Two of these legs hold up the front of a garden swing's stand, so 60,000 are made a year. Take the ground and the axis of the stand's vertical 32 mm bar end as datum. The leg runs upright beside that bar from 1,080 to 1,255 mm, with a 1.5 mm saddle between them. Two 13 mm sleeves are welded through it at 1,100 and 1,225 mm, in line with the bar. Below, it must reach a foot 504 mm out from the bar's axis, where a cap lifts the tube's centre 11 mm and covers its last 18 mm. An M6 bolt, running across the swing, ties it to a brace 320 mm out and 405 mm up. The foot carries 700 N, and a ground peg with an 8 mm hook must be able to hold it just above the cap.

Between the brace and the foot the leg is a cantilever: 700 N x 184 mm is 129 N m. A 32 x 1.2 mm tube has 862 mm³, so it sees 149 MPa, which S235 steel carries.

One bend of 25 degrees at 1,020 mm takes the leg from upright to its foot. Its radius is 100 mm, about three diameters, for draw bending. The bend ends at about 1,042 mm, so the saddle lies wholly on straight tube. The upright's axis is 33.5 mm from the bar's: two radii of 16 mm and the saddle.

The sleeve holes are 13.2 mm, a slip fit for welding. The 6.6 mm brace hole runs sideways, on the neutral axis of the leg's bending. A 9 mm cross hole 35 mm from the end takes the peg, and its edge is 12 mm clear of the cap. The leg is powder coated with its saddle and sleeves welded on.

The model, in CadQuery:

```python
"""Front leg."""

from math import cos, radians, sin, tan
import cadquery as cq

LEG = (32, 1.2)
TOP = (32, 2)
SLEEVE = (13, 2)
M6_HOLE, M8_HOLE = 6.6, 9  # ISO 273
KNEE_Z = 1020
KNEE_R = 100
SPLAY = 25
LEG_TOP = 1255
CRADLE_T = 1.5
SLEEVE_PLAY = 0.2
LEG_BOLTS = (1225, 1100)
SIDE_BRACE_AT = 435
FOOT_Z = 11
ANCHOR_AT = 35  # a cross hole in each leg takes the hook of a ground peg
X = cq.Vector(1, 0, 0)
DOWN_LEG = cq.Vector(0, sin(radians(SPLAY)), -cos(radians(SPLAY)))
KNEE = cq.Vector(0, (LEG[0] + TOP[0]) / 2 + CRADLE_T, KNEE_Z)
FOOT = KNEE + DOWN_LEG * ((FOOT_Z - KNEE_Z) / DOWN_LEG.z)
SIDE_BOLT = FOOT - DOWN_LEG * SIDE_BRACE_AT
ANCHOR = FOOT - DOWN_LEG * ANCHOR_AT

bend = KNEE_R * tan(radians(SPLAY / 2))  # from the knee to each end of its arc
reach = LEG[0] / 2 + 1


def tube(plane):
    return cq.Workplane(plane).circle(LEG[0] / 2).circle(LEG[0] / 2 - LEG[1])


knee_top = cq.Plane(origin=(0, KNEE.y, KNEE_Z + bend), xDir=X, normal=(0, 0, 1))
knee_bottom = cq.Plane(origin=KNEE + DOWN_LEG * bend, xDir=X, normal=DOWN_LEG)

upper = tube(knee_top).extrude(LEG_TOP - KNEE_Z - bend)
knee = tube(knee_top).revolve(SPLAY, (0, KNEE_R), (1, KNEE_R))
lower = tube(knee_bottom).extrude((FOOT - KNEE).Length - bend)

leg_bolt_holes = (
    cq.Workplane("XZ", origin=(0, KNEE.y, 0))
    .pushPoints([(0, z) for z in LEG_BOLTS])
    .circle((SLEEVE[0] + SLEEVE_PLAY) / 2)
    .extrude(reach, both=True)
)
side_bolt_hole = (
    cq.Workplane("YZ")
    .center(SIDE_BOLT.y, SIDE_BOLT.z)
    .circle(M6_HOLE / 2)
    .extrude(reach, both=True)
)
anchor_hole = (
    cq.Workplane("YZ")
    .center(ANCHOR.y, ANCHOR.z)
    .circle(M8_HOLE / 2)
    .extrude(reach, both=True)
)

result = (
    upper.union(knee)
    .union(lower)
    .cut(leg_bolt_holes)
    .cut(side_bolt_hole)
    .cut(anchor_hole)
)
```
